The lower sprocket of a winch's chain drive slides 30 mm to tension the chain. Its hub passes through a slot in a fixed clear case. Design the cover that travels with the sprocket and keeps that slot shut.

Datum: the case's outer face, the sprocket's axis and the top of the moving plate, 50 mm below that axis.
- Slot: 96 mm wide and 83 high from the plate, upper corners of 33 mm radius. It spans -63 to 33 mm from the axis at one end of travel and -33 to 63 at the other.
- Hub: 60 mm across, turning.
- Moving plate: 56 mm to each side of the axis under the shield. Inside the case it reaches 96 mm to each side and ends in line with the case's outer face.
- Reducer on the same plate: base starts 25 mm from the case, 99 mm wide, from -50 to 49.
- The plate takes two M3 screws, 15.1 mm from the case and 47 mm to each side of the axis.
- No opening over 4 mm. The chain must stay visible.

Oil and rain; 200 a year.

Adding up both ends of travel, the slot reaches 63 mm to either side of the hub. The shield is therefore 126 mm wide and just covers the slot's edge at each end. At 95 mm high it overlaps the top by 12 mm.

It stands 1.5 mm off the case, enough to slide without scraping and well under the 4 mm limit. The bend, 6 mm in outside radius, widens this gap toward the plate. The shield reaches 7 mm past the plate on each side, and there √(7.5² + 6²) - 6 = 3.6 mm stay open between the bend and the plate's edge at the case. That is the widest opening, and it keeps the limit by only 0.4 mm. A 66 mm hole leaves 3 mm round the turning hub.

Clear PET, 3 mm thick, keeps the chain in view and stands oil. The outline is cut by laser and a 30 mm foot is bent hot toward the reducer, so one bend makes the part self-standing.

The foot has a notch, 99.6 mm wide, that fits round the reducer's base with 0.3 mm to spare. The base sets the shield square to the hub, and the two M3 screws only hold it down. They pass through 3.4 mm holes, 13.6 mm from the shield's face.

The part in build123d (millimetres):

```python
"""Sprocket shield. Its face lies at z = 0, and its foot is bent hot toward the reducer, whose base locates it.

y runs up from the plate's top, x = 0 lies under the sprocket's axis, and the case's outer face is at z = -1.5."""

from build123d import *

PROFILE = 30
FRAME_L = 600
POST_X = (FRAME_L - PROFILE) / 2
M3_CLEAR = 3.4
DRIVE_SPROCKET_HUB = 60
GUARD_X = -264
GUARD_W = 31
TAKE_UP = 30  # the reducer slides so far forward, for 2 % of wear in the chain
CASE_X = PROFILE / 2 - POST_X  # the far side of the clear case, from the winch's middle
CASE_T = 3
CASE_BEND = 3  # inside radius
CASE_PLAY = 1.5  # between the case's back, which has the slot, and the parts on either side of it
CASE_BACK = GUARD_X + GUARD_W + CASE_PLAY - CASE_X  # inner face of the case's back, from CASE_X
CASE_FIT = 0.3  # a side, round the reducer's base
CASE_HUB_GAP = 3  # round the sprockets' hubs
SHIELD_X = CASE_X + CASE_BACK + CASE_T + CASE_PLAY  # the shield stands on the reducer plate and shuts the slot in the case's back
SHIELD_HOLE = DRIVE_SPROCKET_HUB + 2 * CASE_HUB_GAP
SHIELD_W = SHIELD_HOLE + 2 * TAKE_UP
SHIELD_H = 95
SHIELD_FOOT = 30
SHIELD_SCREWS = (13.6, 94)  # from its face, and apart
REDUCER_X = -168
REDUCER_W = 73
REDUCER_L = 100
REDUCER_BASE = 50
UP = (Align.CENTER, Align.CENTER, Align.MIN)
SIDES = (-1, 1)


def shield_outline():
    """The shield's upright above its bend, from the reducer plate."""
    with BuildSketch(mode=Mode.PRIVATE) as upright:
        with Locations((0, CASE_T + CASE_BEND)):
            Rectangle(SHIELD_W, SHIELD_H - CASE_T - CASE_BEND, align=(Align.CENTER, Align.MIN))
        fillet(upright.vertices().group_by(Axis.Y)[-1], SHIELD_HOLE / 2)
        with Locations((0, REDUCER_BASE)):
            Circle(SHIELD_HOLE / 2, mode=Mode.SUBTRACT)
    return upright.sketch


SHIELD_NOTCH = (REDUCER_L - 1 + 2 * CASE_FIT, -0.5, REDUCER_X - REDUCER_W / 2 + 1 - CASE_FIT - SHIELD_X)  # round the reducer's base: width, middle, floor

middle = CASE_T / 2
with BuildPart() as shield:
    extrude(shield_outline(), CASE_T)
    with BuildSketch(Plane.YZ):
        with BuildLine():
            FilletPolyline((2 * CASE_T + CASE_BEND, middle), (middle, middle), (middle, SHIELD_FOOT), radius=CASE_BEND + middle)
        trace(line_width=CASE_T)
    extrude(amount=SHIELD_W / 2, both=True)
    with Locations((SHIELD_NOTCH[1], 0, SHIELD_NOTCH[2])):
        Box(SHIELD_NOTCH[0], 2 * CASE_T, SHIELD_FOOT, align=UP, mode=Mode.SUBTRACT)
    with Locations(*[Location((s * SHIELD_SCREWS[1] / 2, 0, SHIELD_SCREWS[0]), (90, 0, 0)) for s in SIDES]):
        Cylinder(M3_CLEAR / 2, 2 * CASE_T, mode=Mode.SUBTRACT)

result = shield.part
```
